Left outer cover of the robot's column, removable without visible screws; 3,000 a year. Distances outward from the robot's middle, y rearward, z from the floor.

It hangs on a steel frame, 2 mm thick, outer face 175.5 out. Keyholes (y,z): (182,305/560/900), (−75,288), (10,575), (−112,732), (−115,890). They take 12 mm heads 8 behind these points and run forward to them; the necks' slots are 6.4 wide at (182,560) and (10,575), 8.4 elsewhere.

Sill ends at z 274, cap starts at 921. Outline: 205 out, rear face y 245, corner radius 68. The rear panel, 3 thick, reaches 142.5 out; its M4 screws, 132 out at z 345/610/885, enter hexagonal spacers, 7 across flats, ending at y 240 and can clamp this cover.

A door arm, outer face 199 out, passes the front edge (y −157) above z 315 and sweeps back to y −33, no higher than z 717. A 3 mm key enters from behind, 157 out at z 537.

5 to 40 °C; luggage knocks.

The cover is a tall shell with a rounded rear corner, so I mould it in ABS with a 3 mm wall. It spans z 275 to 920 and leaves 1 mm at sill and cap.

Seven bosses reach in to the frame and take shoulder screws with 6 mm necks. The panel is hooked in and slid 8 mm forward. The two narrow keyholes locate it; the others leave 1.2 mm either way. The furthest hook is 340 mm from them and moves 340 × 0.00007 × 20 = 0.5 mm in 20 K.

At the rear, three lugs of 2 mm lie between the rear panel and the spacers. They are forked, so they slide round the screws' places, and the rear panel then keeps the cover from sliding back. Its screws can't clamp the lugs against plain spacers: the forks are 6.4 mm wide and the spacers 7, so they would meet on 4 mm² at most. ABS at 40 MPa bears 160 N there, and an M4 screw at 0.5 N m pulls 0.5 / (0.2 × 0.004) = 625 N. So before the cover is made, the spacers' designer must add a round collar at each rear end, 12 mm across and 2 mm thick within the spacer's length. It bears on some 54 mm² of the lug, which carries 54 × 40 = 2,160 N. The lugs are at least 16 mm high and reach 8 mm past the screws, so they back the whole collar.

Above z 315 the front edge turns in to only 200.5 mm, which leaves 1.5 mm to the door's arm. Four ribs, 7 mm high, stiffen the wall behind the arm's sweep. A 7 mm notch in the rear edge lets the key through.

The model, in CadQuery:

```python
"""Left panel. z = 0 at its lower edge, 275 above the floor; outward is -x."""

import math
import cadquery as cq


def tan(degrees):
    return math.tan(math.radians(degrees))


DRAFT, EDGE_DRAFT = 1, 0.6  # moulded walls and edges lean by this
WALL = 3
PILOT = {2.9: 2.3, 3.5: 2.8, 4.2: 3.3}  # holes for thread-forming screws
COLUMN_W, COLUMN_L, COLUMN_R = 410, 490, 68
SILL_TOP = 274
DOOR_STEP = 12  # the lower door lies this far behind the upper
CAP_Z = 921
PANEL_FRONT_Y, PANEL_GAP = -157, 1
PANEL_Z = SILL_TOP + PANEL_GAP
PANEL_END_X = 143  # where the side panels meet the rear panel
SLOT_X, SLOT_Z = 200.5, 315
PANEL_SCREWS = [(182, 305), (182, 560), (182, 900), (-75, 288), (10, 575), (-112, 732), (-115, 890)]  # shoulder screws
PANEL_PLAY = 2.4
LUG_T, LUG_H = 2, 18  # the rear panel's screws clamp these lugs of the side panels, once the spacers have 12 mm collars
REAR_SCREW_X = 132
REAR_SCREW_Z = (345, 610, 885)
SHEET_T = 2
FRAME_X = 175.5
FRAME_IN = FRAME_X - SHEET_T
MOTOR_Z = 632
MOTOR_TILT = 20
DOORS = {
    "upper": dict(belt_y=-20, side=-1),
    "lower": dict(belt_y=-115, side=1),
}
MOTOR_OFFSET = 16.5
WINDER_D = 7  # the way for a long 3 mm key, from behind the robot to a motor's tail shaft: it winds a door open without power


def front(y):
    """Seen from the front: x across, z up; its normal is -y."""
    return cq.Workplane("XZ", origin=(0, y, 0))


def beside(x):
    """Seen from the right: y across, z up; its normal is +x."""
    return cq.Workplane("YZ", origin=(x, 0, 0))


def lowered(points, z):
    return [(u, v - z) for u, v in points]


PANEL_H = CAP_Z - PANEL_GAP - PANEL_Z
PANEL_LIP_X = COLUMN_W / 2 - DOOR_STEP + 2


def panel_body(inset=0):
    """The upright prism of the right side panel's face."""
    x, y, lean = COLUMN_W / 2 - inset, COLUMN_L / 2 - inset, (COLUMN_W / 2 - 100) * tan(2)
    return (
        cq.Workplane("XY", origin=(0, 0, -50))
        .polyline([(100, PANEL_FRONT_Y + inset - lean), (x, PANEL_FRONT_Y + inset), (x, y), (100, y)])
        .close()
        .extrude(PANEL_H + 100)
        .edges("|Z").edges(">X").edges(">Y").fillet(COLUMN_R - inset)
        .edges("|Z").edges(">X").edges("<Y").fillet(max(2 - inset, 0.5))
    )


def winder_z(side, y):
    """The height at which the line of a door motor's tail shaft crosses y."""
    door = next(door for door in DOORS.values() if door["side"] == side)
    return MOTOR_Z - (y - door["belt_y"]) * tan(MOTOR_TILT)


def side_panel(side):
    """As on the right. It hooks into the side frame and slides forward; its three lugs lie under the rear panel."""
    outer, slot_z = COLUMN_W / 2, SLOT_Z - PANEL_Z
    rise = (outer + 1 - PANEL_END_X) * tan(EDGE_DRAFT)
    inner = cq.Plane(origin=(outer - 2, 0, 0), xDir=(0, 1, 0), normal=(-1, 0, 0))  # its second axis points down
    reach = outer - 1 - FRAME_X
    screws = [(y, PANEL_Z - z) for y, z in PANEL_SCREWS]
    lug_y, tip, root = COLUMN_L / 2 - WALL, REAR_SCREW_X - 8, PANEL_END_X + 12
    jaw, key_x, key_z = (4 + PANEL_PLAY) / 2, FRAME_IN - MOTOR_OFFSET + WINDER_D / 2, winder_z(side, (COLUMN_L - WALL) / 2 - 3)

    outline = [(PANEL_END_X, rise), (outer + 1, 0), (outer + 1, PANEL_H), (PANEL_END_X, PANEL_H - rise)]
    part = (
        panel_body()
        .cut(panel_body(WALL))
        .intersect(front(0).polyline(outline).close().extrude(COLUMN_L, both=True))
    )

    # The front return leaves the slot for the upper door's arm
    gap = [(0, -1), (PANEL_LIP_X, -1), (PANEL_LIP_X, slot_z - 0.3), (SLOT_X, slot_z), (SLOT_X, PANEL_H + 1), (0, PANEL_H + 1)]
    part = part.cut(front(PANEL_FRONT_Y).polyline(gap).close().extrude(10, both=True))

    ribs = cq.Workplane(inner).pushPoints([(75, -z) for z in (100, 220, 430, 540)]).slot2D(190, 1.8).extrude(8, taper=EDGE_DRAFT)
    pins = cq.Workplane(inner).pushPoints(screws).circle(8.6 / 2).extrude(reach - 1, taper=DRAFT)
    fins = cq.Workplane(inner).pushPoints(screws).slot2D(20, 1.9, 90).extrude(reach - 1, taper=EDGE_DRAFT)
    part = part.union(ribs).union(pins).union(fins)

    for z in REAR_SCREW_Z:
        outline = [(tip, 1 - LUG_H / 2), (root, -LUG_H / 2), (root, LUG_H / 2), (tip, LUG_H / 2 - 1)]
        fork = [(tip - 1, -jaw - 0.5), (REAR_SCREW_X + 3, -jaw), (REAR_SCREW_X + 3, jaw), (tip - 1, jaw + 0.5)]
        part = part.union(front(lug_y).polyline(lowered(outline, PANEL_Z - z)).close().extrude(LUG_T))
        part = part.cut(front(lug_y).polyline(lowered(fork, PANEL_Z - z)).close().extrude(LUG_T))

    # A notch in the rear edge lets the winding key in
    notch = [(tip, -WINDER_D / 2 - 0.7), (key_x, -WINDER_D / 2), (key_x, WINDER_D / 2), (tip, WINDER_D / 2 + 0.7)]
    part = part.cut(
        front(lug_y).polyline(lowered(notch, PANEL_Z - key_z)).close().extrude(10, both=True).edges("|Y").fillet(3)
    )

    pilots = (
        beside(FRAME_X)
        .pushPoints(lowered(PANEL_SCREWS, PANEL_Z))
        .circle((PILOT[4.2] + 0.1) / 2)
        .extrude(reach - 2, taper=EDGE_DRAFT)
    )
    return part.cut(pilots)


result = side_panel(-1).mirror("YZ")
```
